On a guide robot's sprung drive, this arm carries the left gearmotor and lets it follow the floor. Measure from the axle's centre at the gearbox's outer face. The gearbox is 80 mm square, with a 34 mm pilot and four M6 threads on a 94 mm circle, at 45 degrees. A 19.05 mm cross bar, the pivot, lies 140 mm ahead and 20.35 mm above. A 32 mm coil spring stands on the arm 72 mm behind and 32 mm inboard, its foot 26.8 mm above the axle; it presses with 45 N. On a 12 mm post up its middle, rubber rings stop the arm 4 degrees each way, with up to 160 N. The tyre turns 14.5 mm outboard. The chassis plate's top is level with the axle, and its slot reaches 96 mm ahead and behind. Twenty are needed a year, for dry, dusty floors.

The arm has to join three things: a motor face, a pivot bar and a spring seat that lies square to the face and parallel to the bar. One 4.76 mm steel plate, laser-cut, does this if the seat is folded inward from its top edge, with no separate bracket to weld on and align. The plate and the M6 heads outside it stay within the 14.5 mm to the tyre.

The folded perch is 40 mm wide. At 160 N and a 32 mm lever it bends with 5.1 N m, about 34 MPa at its root. Its 18 mm hole leaves 3 mm all round the post, so the arm can tilt without rubbing. The front end is a rounded nose 32 mm deep round the bar, which keeps 4 mm above the chassis plate. Behind the nose the plate dips through the slot, and its rear edge stops 4 mm short of the slot's end. The bar's hole has 0.25 mm of play, so that a jig sets the position for welding.

The model, in build123d:

```python
"""Left swing arm."""

import math
from build123d import *

SLAB = 6.35
PLATE = 4.76
SHEET = 1.9
THIN = 1.21
BEND_R = {PLATE: 5, SHEET: 2, THIN: 1.3}
CLEAR = {3: 3.4, 4: 4.5, 5: 5.5, 6: 6.6, 8: 9}
CHASSIS_Z = 70
CHASSIS_TOP = CHASSIS_Z + SLAB
WHEEL_R = 76
MOTOR_X, MOTOR_SQUARE, MOTOR_PCD, MOTOR_PILOT = 195, 80, 94, 34  # 80 mm frame gearmotor
ARM_BAY_L = 192
PIVOT_Y, PIVOT_H, SWING = -140, 20, 4
PIVOT_Z = CHASSIS_TOP + PIVOT_H
BAR_D = 19.05
SWING_NOSE_R = 16
POST_X = 163
POST_Y = 72
POST_STEM_D = 12
BUFFER_D, BUFFER_T = 26, 6
BUFFER_GAP = round((POST_Y + BUFFER_D / 2 - PIVOT_Y) * math.tan(math.radians(SWING)), 1)
PERCH, PERCH_HOLE, PERCH_Z = 40, POST_STEM_D + 6, CHASSIS_TOP + BUFFER_T + BUFFER_GAP  # the arm's tab under the spring
ON = (Align.CENTER, Align.CENTER, Align.MIN)


def polar(r, angle):
    return (r * math.cos(math.radians(angle)), r * math.sin(math.radians(angle)))


def circle_of(pcd, count, start=0):
    return [polar(pcd / 2, start + 360 * k / count) for k in range(count)]


def pierce(d, points):
    """Round holes in the sketch at hand."""
    with Locations(*points):
        Circle(d / 2, mode=Mode.SUBTRACT)


def rounds(d, z0, z1, points=((0, 0),), plane=Plane.XY, mode=Mode.ADD):
    """Round bosses on the part at hand, from z0 to z1 along the plane's normal."""
    with Locations(*[plane.location * Pos(x, y, min(z0, z1)) for x, y in points]):
        Cylinder(d / 2, abs(z1 - z0), align=ON, mode=mode)


def bores(d, z0, z1, points=((0, 0),), plane=Plane.XY):
    rounds(d, z0, z1, points, plane, Mode.SUBTRACT)


def bent_section(plane, t, points, side):
    """The section of a bent sheet. The points run along one face, and the metal lies to their left (side 1) or right (-1)."""
    points = [Vector(p) for p in points]
    ways = [(b - a).normalized() for a, b in zip(points, points[1:])]
    normals = [Vector(-w.Y, w.X) * side * t for w in ways]
    shifts = [normals[0], *(a + b for a, b in zip(normals, normals[1:])), normals[-1]]
    others = [p + s for p, s in zip(points, shifts)]
    with BuildSketch(plane) as sketch:
        with BuildLine():
            Polyline(*points, *others[::-1], close=True)
        make_face()
        for p, q, a, b in zip(points[1:], others[1:], ways, ways[1:]):
            outer, inner = (p, q) if a.cross(b).Z * side > 0 else (q, p)
            fillet(sketch.vertices().sort_by_distance(inner)[0], BEND_R[t])
            fillet(sketch.vertices().sort_by_distance(outer)[0], BEND_R[t] + t)
    return sketch.sketch


MOTOR_BOLTS = circle_of(MOTOR_PCD, 4, 45)

pivot = (PIVOT_Y, PIVOT_Z - WHEEL_R)
half, seat, front, rear = MOTOR_SQUARE / 2 + 4, PERCH_Z - WHEEL_R, POST_Y - PERCH / 2, POST_Y + PERCH / 2
bend, nose = seat - BEND_R[PLATE], PIVOT_Y - SWING_NOSE_R
with BuildPart() as part:
    with BuildSketch(Plane.YZ) as cheek:
        Polygon((nose, pivot[1] + SWING_NOSE_R), (nose, pivot[1] - SWING_NOSE_R), (10 - ARM_BAY_L / 2, pivot[1] - SWING_NOSE_R + 2), (-half, -half),
                (half, -half), (rear, -10), (rear, bend), (front, bend), (front, bend - 7), (half, bend - 7), (half, half), (-half, half), align=None)
        fillet(cheek.vertices().group_by(Axis.X)[0], SWING_NOSE_R - 2)
        fillet([v for v in cheek.vertices() if v.X > PIVOT_Y + SWING_NOSE_R and abs(v.Y - bend) > 1], 3)
        pierce(BAR_D + 0.25, [pivot])
        pierce(MOTOR_PILOT + 0.3, [(0, 0)])
        pierce(CLEAR[6], MOTOR_BOLTS)
    extrude(amount=PLATE)
    perch = [(0, bend - 1), (0, seat), (POST_X - PERCH / 2 - MOTOR_X, seat)]
    extrude(bent_section(Plane.XZ.offset(-POST_Y), PLATE, perch, -1), PERCH / 2, both=True)
    fillet(part.edges().filter_by(Axis.Z).group_by(Axis.X)[0], 6)
    bores(PERCH_HOLE, seat, seat + PLATE, [(POST_X - MOTOR_X, POST_Y)])

result = part.part
```
